This part hangs under a robot's lifting lid and slides on a fixed upright post of 20. Set z = 0 at its lower end.

At the top it meets a faced seat in the lid at z = 126; the seat will be cut to suit your diameter. The lid has three holes of 5.5 on a circle of 43: two at 45 and 225 degrees for screws, and one at 135 degrees for a 5 mm dowel.

It runs on two plain bushes, outside 23, each 15 long under a flange of 30 x 1.5. The upper flange's top must be at z = 41.5, the lower flange below z = 0. The post carries a stop washer of 28, which ends up well inside your part when the lid sinks by 70.

Loads are 125 N sideways, and 725 N upwards on the lower flange when the lid rests on its stop. Yearly need: 120.

Length and bores follow from the travel; the wall follows from the threads. The sleeve is 126 long, turned to 54 from 55 mm aluminium bar.

The lower 40 mm are bored to 23 for both bushes. They stand at the two ends of this bore with 10 mm between them, which gives the longest guide that the flanges' places allow. Above, the bore opens to 32. It takes the upper flange of 30, and the post's washer of 28 passes with 2 mm all round as the lid sinks.

The wall there is 11 mm. Two M5 threads, 13 deep, and the dowel's hole sit in its middle, with about 3 mm of metal to either side. The lower flange presses on a ring of 24 to 30, since the bore's edge is broken: 725 / 254 = 2.9 MPa.

The model, in CadQuery:

```python
"""Guide sleeve."""

import math
import cadquery as cq

PITCH = {3: 0.5, 4: 0.7, 5: 0.8, 6: 1, 8: 1.25, 10: 1.5, 12: 1.75}
EDGE = 0.5


def circle_of(d, count, first=45, x=0, y=0):
    return [(x + d / 2 * math.cos(math.radians(first + 360 * k / count)), y + d / 2 * math.sin(math.radians(first + 360 * k / count))) for k in range(count)]


DOWEL_DEPTH = 10
LID_TOP = 430
LID_T = 5
LID_Z = LID_TOP - LID_T
LID_SEAT = 1
SLEEVE_TOP, SLEEVE_DOWEL_D = LID_Z + LID_SEAT, 5  # a dowel clocks each sleeve under its two screw holes
GUIDE_Z, GUIDE_BOLTS, SLEEVE_DEPTH = 300, circle_of(43, 4), 13
GUIDE_BUSH = (20, 23, 16.5, 30, 1.5)
GUIDE_SEAT = 40

length = SLEEVE_TOP - GUIDE_Z
outer_r, seat_r, bore_r = 54 / 2, GUIDE_BUSH[1] / 2, 32 / 2


def drill_depth(d, depth):
    return depth + 3 * PITCH[d]


# The half section as (r, z), its standing edges broken
sleeve = (
    cq.Workplane("XZ")
    .polyline([
        (outer_r - EDGE, 0),
        (outer_r, EDGE),
        (outer_r, length - EDGE),
        (outer_r - EDGE, length),
        (bore_r + EDGE, length),
        (bore_r, length - EDGE),
        (bore_r, GUIDE_SEAT),
        (seat_r + EDGE, GUIDE_SEAT),
        (seat_r, GUIDE_SEAT - EDGE),
        (seat_r, EDGE),
        (seat_r + EDGE, 0),
    ])
    .close()
    .revolve(360, (0, 0), (0, 1))
)

# Two threads, with the tap drill's run beyond
sleeve = (
    sleeve.faces(">Z").workplane(origin=(0, 0, length))
    .pushPoints(GUIDE_BOLTS[::2])
    .hole(round(5 - PITCH[5], 1), drill_depth(5, SLEEVE_DEPTH))
    .pushPoints(GUIDE_BOLTS[::2])
    .hole(5, SLEEVE_DEPTH)
)

# Between them, the dowel's hole, which ends in the drill's point
dowel_x, dowel_y = GUIDE_BOLTS[1]
dowel_hole = (
    cq.Workplane("XZ")
    .polyline([
        (0, 0),
        (SLEEVE_DOWEL_D / 2, 0),
        (SLEEVE_DOWEL_D / 2, -DOWEL_DEPTH),
        (0, -DOWEL_DEPTH - 0.3 * SLEEVE_DOWEL_D),
    ])
    .close()
    .revolve(360, (0, 0), (0, 1))
    .translate((dowel_x, dowel_y, length))
)

result = sleeve.cut(dowel_hole)
```
